- Job: give the returning cleats of a chip conveyor a surface to sweep where the incline meets the trough, so that chips don't collect in the corner.
- Datum: the axis of the belt's bend. The trough floor's upper face lies 596 mm below it. The incline floor's inner face rises at 60° and is also 596 mm from it.
- The cleats' tips swing round this axis at a radius of 591 mm, down the incline and on along the trough. To clear a jam they run backward.
- The side walls are 362 mm apart inside.
- Tangled steel nests and single chips are dragged over the surface. In a jam the belt pulls with up to 3.3 kN.
- It lies partly in water-based coolant, 77 mm deep over the trough floor.
- Needed: 150 a year.

Left open, the corner between the two floors would lie 596 / cos 30° − 596 = 92 mm beyond the swept curve, and chips would pack into it. The liner bridges it with a curve of 596 mm inner radius, tangent to both floors, about 5 mm outside the cleats' tips.

It is 2 mm S235 sheet, laser cut and rolled, since a single radius needs no tooling. At 362 mm wide it fills the space between the walls. It is welded to walls and floors and painted with them.

A square edge 2 mm high would catch chips being pushed along the floor. Both ends are therefore ground on the back until about 0.4 mm is left, over some 28 mm of length. Both need it: chips arrive over the upper end in normal running and over the lower one when the belt reverses.

The model, in build123d:

```python
"""Foot liner."""

from build123d import *

HALF = 184
SHEET = 3
INSIDE = HALF - SHEET
ANGLE = 60
RETURN_Z = 52
CARRY_Z = 107
FOOT_R = 500
LINER_T, LINER_GAP = 2, 41
FOOT_LINER = (FOOT_R + CARRY_Z - RETURN_Z + LINER_GAP, -88, ANGLE - 92)


def outline(*points):
    with BuildSketch() as face:
        with BuildLine():
            Polyline(*points, close=True)
        make_face()
    return face.sketch


def between(u0, u1, v0, v1):
    return outline((u0, v0), (u1, v0), (u1, v1), (u0, v1))


def liner(r, start, end):
    """Rolled sheet that the cleats sweep, about its own centre"""
    with BuildPart() as piece:
        with BuildSketch(Plane.XY.rotated((0, -end, 0))):
            add(between(r, r + LINER_T, -INSIDE, INSIDE))
        revolve(axis=Axis.Y, revolution_arc=end - start)
    return piece.part


def feathered(size, *floors):
    """Where a liner runs out on a floor its back is ground to a feather edge, which leaves no step to catch a slug. floors: their angles."""
    with BuildPart() as piece:
        add(liner(*size))
        for angle in floors:
            split(bisect_by=Plane.XY.rotated((0, -angle, 0)).offset(-size[0]))
    return piece.part


result = feathered(FOOT_LINER, 0, ANGLE)
```
